- Carries torque from a rotary table's spindle, through an upright, to a swinging cradle.
- Datum: the face of the main bearing's inner ring, on the axis; minus is toward the cradle.
- Bearing ring: bore 40 mm. It must be clamped by this part, since the spindle's end stands 0.1 mm back from its face.
- Spindle: bore 22 mm, four M4 threads, 9.5 mm deep, on a 31 mm circle at 45 degrees.
- Passage: a 50 mm hole from -32 to -4 mm.
- Cradle arm: outer face at -34.5 mm. A hub's 14 mm pilot reaches 6 mm past it, and its four M4 screws, on a 23 mm circle at 0 degrees, reach 7.5 mm past it.
- Torque: 10 N m, peak 14 N m, reversing; 74 N of cradle weight.
- All screws are reached from the cradle's side. 30 a year.

This part must clamp a bearing and turn a cradle, with every screw entering from one end. I turn it from 42CrMo4 as sold, about 30 HRC, so no heat treatment distorts it, and drill it on the mill.

The body is 46 mm across. That overlaps the bearing's inner ring by 3 mm all round and leaves 2 mm to the passage wall. Its face meets the ring before the spindle, so the four M4 screws clamp the ring. A 1.5 mm pilot centres it in the spindle.

Those screws would have to be over 40 mm long from the end face. Counterbores 22.5 mm deep leave 12 mm under the heads, and 20 mm screws do. The hub's threads lie between them, turned by 45 degrees. At 14 N m each carries 14 / (4 x 0.0115) = 304 N sideways if friction gives no help. A 14 mm bore runs through and centres the hub.

CAD program (OpenSCAD, mm):

```openscad
// Drive trunnion.
// Clamps the bearing's inner ring to the spindle, and reaches through the upright to the cradle.
// The ring's face, the brief's datum, is at z = 4.

$fn = 96;
eps = 0.01;

// M4 screws
M = 4;
PITCH = 0.7;
CLEARANCE = 4.5;
COUNTERBORE = 8;

SLIP = 0.03;
EDGE = 0.5;
RING_Z = 4;
BORE = 22;
PILOT_H = 1.5;
YOKE_W = 365;
CRADLE_W = 320;
SPACER_T = 8;
TRUNNION_D = 46;
HUB_PILOT = 14;
HUB_SCREWS = 23;   // pitch circle
FOOT_SCREWS = 31;  // pitch circle
STAGE_X = YOKE_W / 2 + SPACER_T;
TRUNNION_END = CRADLE_W / 2 - STAGE_X;
TRUNNION_SUNK = 22.5;

module on_circle(d, count, start = 0) {
    for (k = [0 : count - 1])
        rotate(start + 360 * k / count)
            translate([d / 2, 0, 0])
                children();
}

// A thread at its major diameter; a blind one is drilled two pitches further.
module tapped(m, depth, pitch) {
    translate([0, 0, -eps])
        cylinder(d = m, h = depth + eps);
    cylinder(d = m - pitch, h = depth + 2 * pitch);
}

module counterbored(through, sunk) {
    translate([0, 0, -eps])
        cylinder(d = COUNTERBORE, h = sunk + eps);
    cylinder(d = CLEARANCE, h = through + eps);
}

module turned() {
    r = TRUNNION_D / 2;
    pilot_r = (BORE - SLIP) / 2;
    bore_r = HUB_PILOT / 2;
    top = RING_Z + PILOT_H;

    rotate_extrude()
        polygon([
            // outside, from the low end
            [r - EDGE, TRUNNION_END],
            [r, TRUNNION_END + EDGE],
            [r, RING_Z - EDGE],
            [r - EDGE, RING_Z],
            [pilot_r, RING_Z],
            [pilot_r, top - EDGE],
            [pilot_r - EDGE, top],
            // bore, from the top
            [bore_r + EDGE, top],
            [bore_r, top - EDGE],
            [bore_r, TRUNNION_END + EDGE],
            [bore_r + EDGE, TRUNNION_END]
        ]);
}

module drive_trunnion() {
    difference() {
        turned();
        translate([0, 0, TRUNNION_END]) {
            on_circle(FOOT_SCREWS, 4, 45)
                counterbored(RING_Z - TRUNNION_END, TRUNNION_SUNK);
            on_circle(HUB_SCREWS, 4)
                tapped(M, 9, PITCH);
        }
    }
}

drive_trunnion();
```
